A small quadcopter's arms are 16 mm tubes, each held in two places between the body's decks. This part is the lower half of the outer support. Forty are needed a year.

- The tube's axis runs 15 mm above the lower deck.
- A cap closes over the tube, its face 0.5 mm above the axis. Two M3 screws, 11 mm either side of the axis, come down through it and end 13 mm below the axis.
- The cap has two keys, 3 mm along the tube and 1.6 mm thick. Their outer faces are 14.5 mm from the axis and they reach 2.5 mm below it. The cap must stay put before its screws go in.
- The 2 mm deck has two 3.2 mm holes, 5 mm either side of the axis. An M3 screw from below reaches 4 mm above the deck through one; the other is free for locating.
- A hard landing lifts the tube here with 520 N.
- Room: 30 mm across, 9 mm along the tube.

The 520 N lifts the cap against the upper deck, which takes about half. The rest reaches this part as a pull of some 130 N on each cap screw. PA12 threads would wear with repeated service, so brass inserts take the screws. They go in from below and sit 2 mm up, where the screws end. The hole narrows from 4 to 3.4 mm above them, so the pull seats them against a shoulder.

Forty a year suits powder printing, which forms the half-bore, peg and grooves in one go. The block is 7 mm long, which leaves 1.5 mm of nylon each side of a 4 mm insert, and 29 mm wide to suit the cap's keys.

A third insert takes the deck screw. On the other side a 2.9 mm peg, 1.8 mm long, drops into the free hole and stops the saddle turning. Grooves 3.4 mm wide and 3 mm deep receive the cap's keys, with 0.2 mm play each side. The half-bore stops 0.5 mm below the axis, so the tube drops in without a lead-in; a 0.4 mm chamfer guides the peg.

The model, in CadQuery:

```python
"""Root saddle. Two sunk inserts take the clamp's screws from above; a third holds the lower deck, which so comes off with the arms left clamped."""

import cadquery as cq

M3_PRINTED = 3.4
INSERT_D, INSERT_L, INSERT_SEAT = 4, 4, 4.4  # brass heat-set insert M3
LEAD_IN = 0.4
TUBE_D = 16
CLAMP_T, CLAMP_W, CLAMP_H, CLAMP_GAP, CLAMP_SCREWS, CLAMP_R = 7, 29, 10, 1, 22, 1.5
ROOT_INSERT_SUNK = 2
FLOOR_SCREW, FLOOR_PEG = 5, (2.9, 1.8)  # a screw and a peg, each this far off the tube's axis, locate a saddle on the lower deck
CAP_KEY, CAP_KEY_PLAY = (3, 1.6, 3), 0.2
BOX_H = 25


def tube_clamp(length, depth, screws):
    """Half a clamp under a tube that runs along x."""
    bore = cq.Workplane("YZ").circle(TUBE_D / 2).extrude(length, both=True)
    return (
        cq.Workplane("XY", origin=(0, 0, -depth))
        .rect(length, CLAMP_W)
        .extrude(depth - CLAMP_GAP / 2)
        .edges("|Z")
        .fillet(CLAMP_R)
        .faces(">Z")
        .workplane()
        .pushPoints(screws)
        .hole(M3_PRINTED)
        .cut(bore)
    )


floor = CLAMP_H - BOX_H
screws = [(0, CLAMP_SCREWS / 2), (0, -CLAMP_SCREWS / 2)]
on_floor = cq.Workplane("XY", origin=(0, 0, floor))

saddle = (
    tube_clamp(CLAMP_T, -floor, screws)
    .cut(on_floor.pushPoints([(0, FLOOR_SCREW)]).circle(INSERT_D / 2).extrude(INSERT_L))
    .cut(on_floor.pushPoints([(0, FLOOR_SCREW)]).circle(M3_PRINTED / 2).extrude(INSERT_L + 1))
    .cut(on_floor.pushPoints(screws).circle(INSERT_SEAT / 2).extrude(ROOT_INSERT_SUNK))
    .cut(on_floor.pushPoints(screws).circle(INSERT_D / 2).extrude(ROOT_INSERT_SUNK + INSERT_L))
)

peg = (
    on_floor.pushPoints([(0, -FLOOR_SCREW)])
    .circle(FLOOR_PEG[0] / 2)
    .extrude(-FLOOR_PEG[1])
    .faces("<Z")
    .edges()
    .chamfer(LEAD_IN)
)

# grooves for the cap's keys
grooves = (
    cq.Workplane("XY", origin=(0, 0, -CLAMP_GAP / 2))
    .pushPoints([(0, CLAMP_W / 2), (0, -CLAMP_W / 2)])
    .rect(CAP_KEY[0] + 2 * CAP_KEY_PLAY, CLAMP_W - CLAMP_SCREWS)
    .extrude(-CAP_KEY[2])
)

result = saddle.union(peg).cut(grooves)
```
